The arms of a scissor lift work in pairs, one on each side, and each pair must move as one frame. This piece joins two such arms across the lift.

- The arms' inner faces must be 330.1 mm apart.
- Each arm is 30 mm deep. It has a 16 mm socket, 4.5 deep, in its inner face.
- An M8 screw comes through each arm from outside, and its tip stands 14 mm past the inner face.
- The pivot pins of both arms have to stay in line, so the piece must locate the arms and not merely clamp them.
- No lifting force passes through it; allow for about 10 kN of clamping at each end.
- The lift raises its weight every time.
- 300 a year, used indoors.

The distance between the arms is the size that matters, so it is set by two turned shoulders, 330.1 mm apart, rather than by the screws.

Beyond each shoulder a spigot enters the arm's socket. It is 15.96 mm in diameter, for a close fit in 16, and 4 mm long, so it can't touch the bottom at 4.5 and lift the shoulder off.

The bar is solid, 25 mm across, which keeps it within the arm's depth of 30. At the shoulder about 225 mm² bears on the arm; 10 kN gives 44 MPa, easy for 6061-T6. In aluminium a piece weighs about 0.44 kg. Steel would be nearly three times that, lifted on every trip.

Each end is tapped M8 for 22 mm. The screw enters by 18, more than twice its diameter, as suits aluminium. The ends are turned with the bar's length in the lathe's spindle, and the piece is anodised.

CAD program (CadQuery, mm):

```python
"""Arm spacer. Its shoulders set the width of a pair of inner arms, and its spigots keep their pins in line."""

import cadquery as cq

PITCH = {3: 0.5, 4: 0.7, 5: 0.8, 6: 1, 8: 1.25, 10: 1.5, 12: 1.75}  # ISO 261 coarse
TAP_DRILL = {3: 2.5, 4: 3.3, 5: 4.2, 6: 5, 8: 6.8, 10: 8.5, 12: 10.2}
LEAD_IN = 0.5
PILOT_PLAY = 0.04
OUTER_Y = 204.5
EYE_W = 25
SEAT_D = 16
SHOULDER_WASHER, WASHER_SEAT = (16.1, 29, 2.75), (29.4, 2.5)  # a hardened bearing washer under each pin's shoulder, and its spot face
WASHER_PROUD = SHOULDER_WASHER[2] - WASHER_SEAT[1]
BUSH_FLANGE = 1.5
END_PLAY = 0.2
SPACER_D = 25
SPACER_SPIGOT = 4
INNER_FACE = OUTER_Y - EYE_W / 2 - BUSH_FLANGE - END_PLAY - WASHER_PROUD
INNER_BACK = INNER_FACE - EYE_W


def tapped(body, face, d, deep):
    """Blind threads: the core is drilled three pitches deeper."""
    return body.faces(face).workplane().cboreHole(TAP_DRILL[d], d, deep, deep + 3 * PITCH[d])


def section(points):
    """Half the section of a turned piece, as (diameter, z)."""
    return cq.Workplane("XZ").polyline([(d / 2, z) for d, z in points]).close()


def spacer_outside():
    spigot, end, c = SEAT_D - PILOT_PLAY, INNER_BACK + SPACER_SPIGOT, LEAD_IN
    half = [(SPACER_D, INNER_BACK - c), (SPACER_D - 2 * c, INNER_BACK), (spigot, INNER_BACK), (spigot, end - c), (spigot - 2 * c, end)]
    return [*((d, -z) for d, z in reversed(half)), *half]


end = INNER_BACK + SPACER_SPIGOT
spacer = section([(0, -end), *spacer_outside(), (0, end)]).revolve(360, (0, 0, 0), (0, 1, 0))
for face in ("<Z", ">Z"):
    spacer = tapped(spacer, face, 8, 22)

result = spacer
```
